- Closes the long side of a lantern below its candle floor, and carries that floor.
- Left and right: two corner posts, 388 mm apart over their outer faces. Each shows a 16 mm face, and the skirt lies against the inside of it.
- Top: level with the floor's upper face, 129 mm above the ground. The floor has a rim 12 mm deep that lies against the skirt's inner face.
- Bottom: at least 15 mm clear of an uneven hearth.
- People put their fingers under this edge when they shift the lantern.
- Load: a share of 20 N from the candles.
- Two per lantern, 2,000 a year; indoors, painted.

This is a flat wall with one edge that hands will find. I use 0.6 mm DC01 sheet, 372 mm long, which puts 8 mm behind each post for spot welds and leaves 356 mm in view.

It runs from 18 to 129 mm above the ground, 111 mm high, with its top edge flush with the floor.

The lower edge would be a long, sharp, floppy cut, so I hem it inward. The leg stands 6 mm high, and the hem is left open by about one sheet thickness, so the metal is not creased flat. The hem rounds the edge for fingers and stiffens the span between the posts. It ends well below the floor's rim.

The blank is a plain laser-cut rectangle, and the hem is its only forming.

CAD program (FreeCAD, mm):

```python
"""Long skirt. z = 0 is its lower edge, 18 mm above the ground; y runs inward from its outer face."""

import FreeCAD as App
import Part
from FreeCAD import Vector

T = 0.61
LENGTH = 388                                # over the posts
POST_FACE = 16
SKIRT_Z = 18
FLOOR_Z = 129
LAP = 8                                     # of the skirt behind each post
HEM, HEM_H = 6, 1.5 * T                     # along the lower edge: the height of its leg, and of its turn
LONG_WALL = LENGTH - 2 * (POST_FACE - LAP)

length = LONG_WALL
height = FLOOR_Z - SKIRT_Z


def point(y, z):
    return Vector(-length / 2, y, z)


# The wall, with the turn and the leg of the hem along its lower edge
profile = Part.Wire([
    Part.makePolygon([point(0, HEM_H), point(0, height), point(T, height), point(T, HEM_H)]),
    Part.Arc(point(T, HEM_H), point(1.5 * T, HEM_H - T / 2), point(2 * T, HEM_H)).toShape(),
    Part.makePolygon([point(2 * T, HEM_H), point(2 * T, HEM), point(3 * T, HEM), point(3 * T, HEM_H)]),
    Part.Arc(point(3 * T, HEM_H), point(1.5 * T, 0), point(0, HEM_H)).toShape(),
])
skirt = Part.Face(profile).extrude(Vector(length, 0, 0))

result = skirt
Part.show(result)
```
